The forward camera of a toy drone needs a housing that the user tilts with a finger, from level to 90 degrees down. Datum: the tilt axis at mid-width, forward and up positive.

The camera module has a 6 x 6 x 2.2 mm holder, with a lens barrel 4.4 mm in diameter and 2.8 mm long in front. Its 5 mm ribbon leaves at the rear. A separate back plate, 1 mm thick, will close the housing.

The recess in the craft is 16.2 mm wide. Each side wall has a 3.2 mm bore on the axis, ending 10.3 mm from the middle. An O-ring of 3 mm bore and 0.8 mm cord goes on each side between housing and wall, and should be squeezed by about 0.2 mm. Stops: a rib 3.5 mm above the axis when level, and another 5.1 mm behind it when looking down. The floor is 8 mm below; keep 1 mm clear at every angle. 300,000 a year.

The squeeze sets the width. A 0.8 mm cord in a 0.6 mm gap each side of a 16.2 mm recess gives a 15 mm box. The stops set the rest: its top is 3.5 mm above the axis and its underside 5.1 mm below.

It is moulded in ABS with the 3 mm pivot pins in one piece, and the mould parts through the pins, so no side cores are needed. The front face is only 4.5 mm ahead of the axis. With its edge chamfered, the farthest corner swings at 6.5 mm, which leaves 1.5 mm over the floor.

The lens axis is 0.8 mm below the pivot. Small shoulders inside seat the module so that the barrel stands 0.3 mm out of the front face. A ring 0.5 mm high surrounds it and takes knocks first. Further shoulders stop the back plate flush with the rear edge. Walls are 1.1 mm.

CAD program (build123d, mm):

```python
"""Camera box. Built about its pivot, with z up; the lens looks toward -y, so forward is negative here."""

import math
from build123d import *

SIDES = (1, -1)
WALL = 1
RIB_DRAFT = 0.6
GLUE = 0.12  # play of a glued seat
CAMERA_W, CAMERA_Z, CAMERA_FRONT, CAMERA_BACK = 15, (-5.1, 3.5), -4.5, 2.4  # about the pivot
LENS_RING = 6.2
PIN_D = 3
PIN_END = 10
CAMERA_WALL = 1.1
OPTIC_D = 4.4
OPTIC_LONG = 2.8
MODULE_Y = CAMERA_FRONT + OPTIC_LONG - 0.3


def outline(points, radius=0):
    area = sum(a[0] * b[1] - a[1] * b[0] for a, b in zip(points, points[1:] + points[:1]))
    with BuildSketch() as sketch:
        Polygon(*(points if area > 0 else points[::-1]), align=None)
        if radius:
            fillet(sketch.vertices(), radius)
    return sketch.sketch


def rect(x0, x1, y0, y1, radius=0):
    return outline([(x0, y0), (x1, y0), (x1, y1), (x0, y1)], radius)


def bar(width, y0, y1, radius=0):
    """A rectangle that is centred on x = 0."""
    return rect(-width / 2, width / 2, y0, y1, radius)


def discs(places, d):
    with BuildSketch() as sketch:
        with Locations(*places):
            Circle(d / 2)
    return sketch.sketch


def disc(x, y, d):
    return discs([(x, y)], d)


def prism(sketch, start, end, draft=0, mode=Mode.ADD, on=Plane.XY):
    """Extrudes a sketch from one level to another; it narrows on its way by the draft."""
    return extrude(on.offset(start) * sketch, abs(end - start), dir=on.z_dir * math.copysign(1, end - start), taper=draft, mode=mode)


def along_y(sketch, start, end, draft=0, mode=Mode.ADD):
    """The same for a sketch in x and z."""
    return prism(sketch, -start, -end, draft, mode, Plane.XZ)


def along_x(sketch, start, end, draft=0, mode=Mode.ADD):
    """The same for a sketch in y and z."""
    return prism(sketch, start, end, draft, mode, Plane.YZ)


LENS_Z = sum(CAMERA_Z) / 2


def camera_inside(grow=0):
    wall = CAMERA_WALL - grow
    return bar(CAMERA_W - 2 * wall, CAMERA_Z[0] + wall, CAMERA_Z[1] - wall, 0.5)


with BuildPart() as box:
    along_y(bar(CAMERA_W, *CAMERA_Z, 1.5), 0, CAMERA_FRONT, 1)
    chamfer(box.edges().group_by(Axis.Y)[0], 0.4)
    along_y(bar(CAMERA_W, *CAMERA_Z, 1.5), 0, CAMERA_BACK)
    along_y(disc(0, LENS_Z, LENS_RING), CAMERA_FRONT, CAMERA_FRONT - 0.5, 30)
    along_x(disc(0, 0, PIN_D), -PIN_END, PIN_END)
    chamfer(box.edges().filter_by(lambda e: abs(abs(e.center().X) - PIN_END) < 0.01), 0.3)
    along_y(camera_inside(), CAMERA_BACK, CAMERA_BACK - WALL - 0.5, mode=Mode.SUBTRACT)
    along_y(camera_inside(), CAMERA_BACK - WALL - 0.5, CAMERA_FRONT + CAMERA_WALL, RIB_DRAFT, Mode.SUBTRACT)
    along_y(disc(0, LENS_Z, OPTIC_D + GLUE), CAMERA_FRONT - 1, CAMERA_FRONT + CAMERA_WALL, mode=Mode.SUBTRACT)
    for side in SIDES:  # shoulders for the module and for the back
        along_y(rect(side * (OPTIC_D / 2 + 0.2), side * (CAMERA_W / 2 - 0.5), LENS_Z - WALL / 2, LENS_Z + WALL / 2), MODULE_Y, CAMERA_FRONT + 0.5)
        along_y(rect(side * (CAMERA_W / 2 - CAMERA_WALL - 1), side * (CAMERA_W / 2 - 0.5), LENS_Z - WALL / 2, LENS_Z + WALL / 2), CAMERA_BACK - WALL, CAMERA_FRONT + 0.5, -RIB_DRAFT)

result = box.part
```
